- Hand lever that a mechanic pulls to free a lift's safety pawls.
- Screws into the pawl, which has 20 mm of M16 thread in a hole 28 mm deep. The hole's mouth is the datum.
- The lever points down and outwards, 30 degrees from vertical, and swings 24 degrees towards the column.
- A sheet cover ends about 10 mm below the datum. The hand works below it.
- A bought push-on grip, 16 mm bore and 100 mm long, goes on the free end.
- Pull: up to 100 N at the middle of the grip.
- Must not work loose.
- Gloved, oily hands, damp air.
- 500 a year.

A straight round bar is enough. Bright S355 bar of 16 mm fits both the pawl's thread and the grip without turning, so the lever is only sawn, threaded and zinc plated.

It is 170 mm long. Of that, 20 mm screws into the pawl and 150 mm stands out. The grip covers the last 100 mm, which leaves 50 mm for a locknut and for the hand to stay clear of the cover's edge.

The M16 thread runs 32 mm, so an 8 mm locknut can be drawn against the pawl with two turns to spare.

A 100 N pull acts 100 mm from the mouth. At the thread's 13.5 mm root that is 10 N·m over 242 mm³, or 41 MPa.

Chamfers of 1 mm at both ends start the thread and the grip.

The part in CadQuery (millimetres):

```python
"""Lock lever."""

import cadquery as cq

LEVER_D = 16
LEVER_L = 170
LEVER_THREAD = 20

result = (
    cq.Workplane("XY")
    .workplane(offset=-LEVER_THREAD)
    .circle(LEVER_D / 2)
    .extrude(LEVER_L)
    .faces("<Z or >Z")
    .edges()
    .chamfer(1)
)
```
